Inside an aluminium track, this part carries an edge sensor along a stainless M8 × 1 spindle, without rocking or side play. From the spindle's axis the track's room reaches 8.5 mm to either side, 6.5 mm down and 11 mm up, its upper right corner cut off at 45° by 3.5 mm; above is a slot 8 mm wide, and the track's top face lies at 14 mm; an acetal gib, 4 × 5.5 × 40.5 mm, is pushed into the slanted corner by three springs, 4 mm thick and 11 mm long when fitted, with 14 N each; the sensor's bracket is held by two M3 screws, 5 and 31 mm from the front end, and must pass clear of the track. There are 152 mm between the stops, of which at least 100 mm must remain as travel, and the yearly number is 400.

Brass runs on a stainless thread without seizing and mills quickly, so I cut the nut from C360.

At 50 mm long it is well guided and still leaves 102 mm of travel. It is 16.6 mm wide in the 17 mm room. The springs push the gib into the slanted corner, and the reaction presses the nut onto the floor and the left wall, so it can't rock. The gib lies in a pocket 44 mm long, and three 4.2 mm holes, drilled from the side above the spindle, guide the springs.

Only the last 16 mm are threaded. The rest is bored to 8.6 mm, so the spindle can follow the track where the two aren't quite in line.

A tongue 7 mm wide rises through the slot and ends 0.6 mm above the track, which keeps the bracket clear. Its M3 threads are 7 mm deep.

CAD program (build123d, mm):

```python
"""Sensor nut."""

from build123d import *

PITCH = {2.5: 0.45, 3: 0.5, 4: 0.7, 5: 0.8, 8: 1.25}
RUN_OUT = 2  # pitches of drilled hole under a thread
LEAD_IN = 0.5
TRACK_W = 28
TRACK_ROOM_W, TRACK_ROOM_TOP, TRACK_ROOM_BOTTOM, TRACK_PLAY = 17, 11, -6.5, 0.4
SPINDLE_D = 8
SLIDER_L, SLIDER_SCREWS, SLIDER_THREAD, SLIDER_LIFT, TONGUE_W = 50, (5, 31), 7, 0.6, 7
SLIDER_BORE, SLIDER_TAPPED, SLIDER_REBATE = 8.6, 16, 6.5  # tapped at its rear end only, so that the spindle can follow the track
GIB_X = 4
GIB_Z = 5
GIB_H = 5.5
GIB_POCKET_W = 8
GIB_POCKET_L = 44
GIB_POCKET_R = 3
GIB_SPRING = (0.6, 4, 11, 15.5, 11)  # wire, outside, active coils, free and fitted length: 14 N each
GIB_SPRINGS, GIB_SPRING_Z, GIB_SPRING_HOLE = (11, 25, 39), 7.4, 4.2
DOWN = (Align.CENTER, Align.CENTER, Align.MAX)


def drilled(d, depth):
    Cylinder(d / 2, depth, align=DOWN, mode=Mode.SUBTRACT)


def tapped(d, depth):
    drilled(d, depth)
    drilled(d - PITCH[d], depth + RUN_OUT * PITCH[d])


def facing(way, *points):
    """Locations on a face that looks this way."""
    return Locations(*[Plane(point, z_dir=way).location for point in points])


left, top, corner = -TRACK_ROOM_W / 2, TRACK_W / 2 + SLIDER_LIFT, (Align.MIN, Align.MIN, Align.MIN)
with BuildPart() as nut:
    with Locations((left, 0, TRACK_ROOM_BOTTOM)):
        Box(TRACK_ROOM_W - TRACK_PLAY, SLIDER_L, top - TRACK_ROOM_BOTTOM, align=corner)
    chamfer(nut.edges().group_by(Axis.Z)[0], LEAD_IN)
    with Locations((left, 0, TRACK_ROOM_TOP - TRACK_PLAY), (TONGUE_W / 2, 0, SLIDER_REBATE)):
        Box((TRACK_ROOM_W - TONGUE_W) / 2, SLIDER_L, top, align=corner, mode=Mode.SUBTRACT)
    with BuildSketch(Plane.XY.offset(GIB_Z)):  # the gib's pocket
        with Locations((TONGUE_W / 2, SLIDER_L / 2)):
            RectangleRounded(GIB_POCKET_W, GIB_POCKET_L, GIB_POCKET_R, align=(Align.MIN, Align.CENTER))
    extrude(amount=GIB_H, mode=Mode.SUBTRACT)
    with facing((1, 0, 0), *[(GIB_X, y, GIB_SPRING_Z) for y in GIB_SPRINGS]):
        drilled(GIB_SPRING_HOLE, GIB_SPRING[4])
    with facing((0, -1, 0), (0, 0, 0)):
        drilled(SPINDLE_D, SLIDER_L)  # M8 x 1
        drilled(SLIDER_BORE, SLIDER_L - SLIDER_TAPPED)
    with Locations(*[(0, y, top) for y in SLIDER_SCREWS]):
        tapped(3, SLIDER_THREAD)

result = nut.part
```
